I need the moving plate of a spring-applied brake. Springs push it against a friction disc; a magnet pulls it back by 0.2 mm to free the shaft.

Take the magnet's pole face as datum and the shaft as centre. The inner pole spans 12.5 to 26 mm in diameter, the outer one 40 to 52. Six springs of 25 N press at radius 23, at 30 degrees and every 60 from there. On the other side, the disc's lining touches between 35 and 41 mm.

Three round spacers, 4 mm across, stand at radius 23, at 60, 180 and 300 degrees. They must keep the plate from turning while it slides; its share of the braking torque is 1.0 Nm. They are picked by length after the plate is measured. The shaft is up to 11.9 mm thick here, its end play included.

The disc's hub turns with the shaft in front of the plate. It is 22 mm across flats and ends 4.5 mm from the pole face. Wear may widen the 0.2 mm gap to 0.33 mm, and the shaft's end play takes 0.2 mm, so keep the plate within 53 mm across and 3.9 mm thick. It works in dry brake dust at 100 °C. 20,000 a year.

This plate is part of the magnetic circuit, so it is plain low-carbon steel, DC01. It is blanked, ground flat on both faces and zinc plated. Flat faces matter because the whole stroke is 0.2 mm.

The ring matches the poles: 12.5 mm bore, 52 mm outside. The bore clears the shaft by 0.3 mm when centred, and by 0.2 mm when the plate has shifted by its play on the spacers. All flux of the inner pole, 408 mm² in area, has to cross the ring at 26 mm diameter. At 3.8 mm thick that section is π × 26 × 3.8 = 310 mm², so 1 T at the pole becomes 1.3 T in the plate, which DC01 carries. A much thinner plate would saturate and weaken the pull. At the worn gap of 0.33 mm the plate reaches 4.13 mm from the pole face, which leaves 0.37 mm to the hub before end play.

Three slots 4.2 mm wide, open at the rim, run on the spacers with 0.1 mm each side. Open slots can be blanked with the outline. Their round inner ends also stand 0.1 mm from the spacers, so the die must hold their pitch radius as closely as their width, or the plate jams. Each takes 1.0 Nm / (3 × 23 mm) = 14.5 N.

The part in build123d (millimetres):

```python
"""Armature: z = 0 is the face toward the friction disc. The magnet lies toward +Z, its pole face at z = 4.0 while the brake holds."""

from build123d import *

FIELD_D = 52
FIELD_BORE = 12.5
BRAKE_R = 23
BRAKE_ANGLES = (60, 180, 300)
ARMATURE_T = 3.8
SPACER_SLOT = 4.2


def ring(bore, outside, z=0):
    with BuildSketch(Plane.XY.offset(z)) as s:
        Circle(outside / 2)
        Circle(bore / 2, mode=Mode.SUBTRACT)
    return s.sketch


with BuildPart() as p:
    with BuildSketch():
        add(ring(FIELD_BORE, FIELD_D))
        with PolarLocations(BRAKE_R + 3, len(BRAKE_ANGLES), BRAKE_ANGLES[0]):
            SlotCenterToCenter(6, SPACER_SLOT, mode=Mode.SUBTRACT)
    extrude(amount=ARMATURE_T)

result = p.part
```
